Lower body of a hinged-lid oscillator test socket. Datum: board surface under the device's centre; y toward the hinge, z up; mm.
- Device 7.0 x 5.0, resting on tips at z 5.25; tweezers 1.5 wide.
- Six press-in contacts at x ±1.905, y 0 and ±2.54: tail 0.55, shoulder z 1.05, knurl 1.23 at z 1.9–2.9, collar 1.15 to z 3.8. Soldered, they hold the body down.
- Hinge pin 1.2 x 9.4, 1.26 knurl at one end; y 6.8, z 5.3. Lid knuckles: radius 1.4, 6.4 over both. Spring between them, with a 2.7 leg pointing down.
- Shut lid lands at z 6.6 near the front. Open 105°, its rear face, 1.4 behind the pin, bears 2.4–4.5 out with 38 N.
- Latch 5.0 wide, front y −8.4; hook top z 3.7, reaching y −5.95. It swings outward on a pivot at y −6.4, z 8.7.
- From −30 to 150 °C; isopropanol wash; 5,000 yearly.

The body must guide the device, grip six contacts and carry the hinge, in an oven. PPS with 40% glass bears the heat and the wash, and 5,000 a year pays for a mould.

The mould opens along z and parts at z 4.0, the underside of the catch. The space below the catch is open to the board, so no slide is needed. A ramp above it pushes the hook aside on closing.

Four blocks and the end walls form a pocket of 7.3 x 5.3 at the tips. The 1.8 gaps between the blocks admit the tweezers.

Each contact seat is straight at 1.15 where the knurl grips and drafted above. A step at z 1.05 takes the shoulder.

The hinge bore is drilled through two 1.5 ears and keeps 0.7 of wall. Two sloping rests reach back to y 10.9 to meet the open lid. Feet leave a relief 0.5 high for washing out flux.

The model, in build123d:

```python
"""Base."""

from math import cos, isclose, radians, sin, tan
from build123d import *

DRAFT = 1
LEAN = tan(radians(DRAFT))
WIDTH = 9.6
ROOT_R = 0.2  # inside corners of the mouldings
MARK_DEPTH = 0.1  # ejector marks
OPEN = 105  # swing of the lid
PITCH, ROWS = 2.54, 3.81
POCKET_W, POCKET_L, LEAD_IN = 5.35, 7.35, 0.2  # at the rim; the draft leaves 5.3 x 7.3 at the probes' tips
GRID = [(side * ROWS / 2, k * PITCH) for side in (-1, 1) for k in (-1, 0, 1)]
FRONT, REAR, FLOOR, TOP = -8.4, 8.1, 4.2, 6.6
BLOCK_Y, BLOCK_L = 1.7, 1.6  # locating blocks
MARK_X = 3.8  # line of the blocks' dimples and the posts' marks
DIMPLE_D, DIMPLE_MOUTH, DIMPLE_DEPTH = 0.5, 0.85, 0.8
NOTCH_X, NOTCH_Y, NOTCH_L, NOTCH_DEPTH = 3.6, 4.9, 1.4, 0.8
GROOVE_FROM, GROOVE_TO, GROOVE_DEPTH = -4.05, -4.95, 0.6
INDEX_D, INDEX_DEPTH, RIB_H = 1.5, 0.5, 0.6  # notch and pointed rib of the rear wall
POST_GAP, POST_ROOT, POST_TOP_Y = 5.3, -5.5, -7.4
POST_MARK_D, POST_MARK_Y = 1.2, -6.6
CATCH_W, CATCH_Y, CATCH_LAND, LEDGE = 4.2, -6.95, 0.3, 4.0
RAMP_W, RAMP_TOP_Y = 2.5, -5.85
BAY_W, BAY_Y, EAR_CHAMFER = 6.6, 4.8, 0.7
HINGE_Y, HINGE_Z = 6.8, 5.3  # leaves 0.7 of wall round the pin
HINGE = Vector(HINGE_Y, HINGE_Z)
SILL, SILL_REAR = 3.3, 8.4
REST_Y = 10.9  # the two rests take the open lid's heel far from the hinge
WELL_W, WELL_FLOOR = 4.6, 2.1  # takes the hinge spring's leg
RELIEF_L, RELIEF_H = 9.2, 0.5  # between the feet
LID_IN = 2.4
KNUCKLE_R = 1.4
PIN_D = 1.2
KNURL_L = 1.0
HINGE_COIL = HINGE_WIRE, COIL_R, COIL_PITCH = 0.25, 0.825, 0.31
WELL_ANGLE = 80
RIM_Z = 4.45
BARREL_D = 1.15
KNURL_Z = 1.9
TAIL_HOLE = 0.7
SHOULDER_Z = 1.05


def polar(length, angle):
    return Vector(length * cos(radians(angle)), length * sin(radians(angle)))


def on_slope(offset, angle, y=None, z=None):
    """The point (y, z) on a line that rises at angle and passes offset to the right of the origin."""
    foot, rise = polar(offset, angle - 90), tan(radians(angle))
    if z is None:
        return Vector(y, foot.Y + (y - foot.X) * rise)
    return Vector(foot.X + (z - foot.Y) / rise, z)


def level(z, way):
    """The plane at height z, facing up (way > 0) or down."""
    return Plane((0, 0, z), z_dir=(0, 0, way))


def block(width, length, z_from, z_to, angle=DRAFT):
    """A block that narrows by the draft from z_from to z_to."""
    with BuildPart() as part:
        with Locations((0, 0, (z_from + z_to) / 2)):
            Box(width, length, abs(z_to - z_from))
        draft(part.faces().filter_by(Axis.Z, reverse=True), level(z_from, z_to - z_from), angle)
    return part.part


def outline(*corners):
    return Face(Wire.make_polygon(corners))


def across(side_view, width, wide_at=None):
    """A side view (y, z) extruded across the socket, with draft away from the plane wide_at."""
    with BuildPart() as part:
        extrude(Plane.YZ.offset(-width / 2) * side_view, width, dir=(1, 0, 0))
        if wide_at:
            draft(part.faces().filter_by(Axis.X), wide_at, DRAFT)
    return part.part


def hinge_room(width=WIDTH, rear=REST_Y):
    """The bay between the ears, the spring's well, and the room over the rests that stop the open lid."""
    wall = [(BAY_Y + (TOP - z) * LEAN, z) for z in (TOP, SILL, WELL_FLOOR)]
    leg_seat = [HINGE + on_slope(COIL_R + HINGE_WIRE / 2, WELL_ANGLE, z=z - HINGE_Z) for z in (WELL_FLOOR, SILL)]
    heel = (KNUCKLE_R + LID_IN * LEAN, 90 - OPEN + DRAFT)  # the lid's drafted rear face
    land = [HINGE + on_slope(*heel, z=SILL - HINGE_Z), HINGE + on_slope(*heel, y=rear - HINGE_Y)]
    with BuildPart() as room:
        add(across(outline(*wall[:2], (SILL_REAR, SILL), (SILL_REAR, TOP)), BAY_W, level(TOP, -1)))
        add(across(outline(*wall[1:], *leg_seat), WELL_W, level(SILL, -1)))
        add(across(outline((REAR, LEDGE), ((REAR + SILL_REAR) / 2, SILL), *land, (rear, LEDGE)), width))
    return room.part


def probe_seat():
    """A drafted mouth, a straight seat for the knurl, and the step by which the soldered probe holds the base down."""
    r, grip_z = BARREL_D / 2, KNURL_Z + KNURL_L
    with BuildPart() as seat:
        with BuildSketch(Plane.XZ):
            Polygon((0, 0), (TAIL_HOLE / 2, 0), (TAIL_HOLE / 2, SHOULDER_Z), (r, SHOULDER_Z), (r, grip_z),
                    (r + (RIM_Z - grip_z) * LEAN, RIM_Z), (0, RIM_Z), align=None)
        revolve(axis=Axis.Z)
    return seat.part


drilled = True

with BuildPart() as base:
    # body, with the gap between the front posts
    for z, rear in ((0, REST_Y), (TOP, REAR)):
        with Locations((0, (FRONT + rear) / 2)):
            add(block(WIDTH, rear - FRONT, LEDGE, z))
        with Locations((0, FRONT)):
            add(block(POST_GAP, 2 * (POST_ROOT - FRONT), LEDGE, z, -DRAFT), mode=Mode.SUBTRACT)
    chamfer(base.edges().group_by(Axis.Z)[-1].sort_by(Axis.Y)[-1], EAR_CHAMFER)
    add(across(outline((FRONT, LEDGE), (POST_TOP_Y, TOP), (FRONT, TOP)), WIDTH), mode=Mode.SUBTRACT)

    # pocket, tweezer gaps between the locating blocks, and lead-in
    add(block(POCKET_W, POCKET_L, TOP, FLOOR), mode=Mode.SUBTRACT)
    add(block(2 * WIDTH, 2 * BLOCK_Y - BLOCK_L, TOP, FLOOR), mode=Mode.SUBTRACT)
    end_gap = (POCKET_L - BLOCK_L) / 2 - BLOCK_Y
    with GridLocations(0, POCKET_L - end_gap, 1, 2):
        add(block(2 * WIDTH, end_gap, TOP, FLOOR), mode=Mode.SUBTRACT)
    floor = base.edges().filter_by_position(Axis.Z, FLOOR - ROOT_R / 2, FLOOR + ROOT_R).filter_by(Plane.XY)
    fillet(floor.filter_by(lambda e: abs(e.center().X) < WIDTH / 2 - ROOT_R), ROOT_R)
    rim = base.edges().group_by(Axis.Z)[-1]
    chamfer([e for e in rim if isclose(abs(e.center().X), POCKET_W / 2)
             or isclose(abs(e.center().Y), POCKET_L / 2)], LEAD_IN)

    # hinge bay, gap between the rests, and the rear wall's rib
    add(hinge_room(), mode=Mode.SUBTRACT)
    with Locations((0, REST_Y)):
        add(block(POST_GAP, 2 * (REST_Y - SILL_REAR), SILL, 0, -DRAFT), mode=Mode.SUBTRACT)
    with BuildSketch(Plane.XY.offset(WELL_FLOOR)):
        with Locations((0, BAY_Y)):
            RegularPolygon(RIB_H, 4)
    extrude(amount=TOP - WELL_FLOOR, taper=DRAFT)

    # catch: a ramp for the hook's nose, with the ledge under it
    for width, top_y in ((CATCH_W, POST_ROOT + (TOP - LEDGE) * LEAN), (RAMP_W, RAMP_TOP_Y)):
        ramp = outline((CATCH_Y, LEDGE), (GROOVE_TO, LEDGE), (GROOVE_TO, TOP), (top_y, TOP),
                       (CATCH_Y, LEDGE + CATCH_LAND))
        add(across(ramp, width, level(LEDGE, 1)))

    # corner notches, front groove, index notch, dimples and ejector marks
    with GridLocations(WIDTH, 2 * NOTCH_Y, 2, 2):
        add(block(WIDTH - 2 * NOTCH_X, NOTCH_L, TOP, TOP - NOTCH_DEPTH), mode=Mode.SUBTRACT)
    groove = outline((GROOVE_FROM, TOP), (GROOVE_TO, TOP), (GROOVE_TO, TOP - GROOVE_DEPTH))
    add(across(groove, WIDTH), mode=Mode.SUBTRACT)
    with Locations((0, POCKET_L / 2, TOP)):
        Hole(INDEX_D / 2, INDEX_DEPTH)
    with Locations((0, 0, TOP)), GridLocations(2 * MARK_X, 2 * BLOCK_Y, 2, 2):
        CounterSinkHole(DIMPLE_D / 2, DIMPLE_MOUTH / 2, DIMPLE_DEPTH, 90)
    with Locations((0, POST_MARK_Y, TOP)), GridLocations(2 * MARK_X, 0, 2, 1):
        Hole(POST_MARK_D / 2, MARK_DEPTH)

    # relief between the feet, and the probes' seats
    add(block(2 * WIDTH, RELIEF_L, 0, RELIEF_H), mode=Mode.SUBTRACT)
    fillet(base.edges(Select.LAST).filter_by(Axis.X).group_by(Axis.Z)[-1], ROOT_R)
    with Locations(*GRID):
        add(probe_seat(), mode=Mode.SUBTRACT)

    # drilled: the hinge pin's seat
    if drilled:
        with Locations((0, HINGE_Y, HINGE_Z)):
            Cylinder(PIN_D / 2, WIDTH, rotation=(0, 90, 0), mode=Mode.SUBTRACT)

result = base.part
```
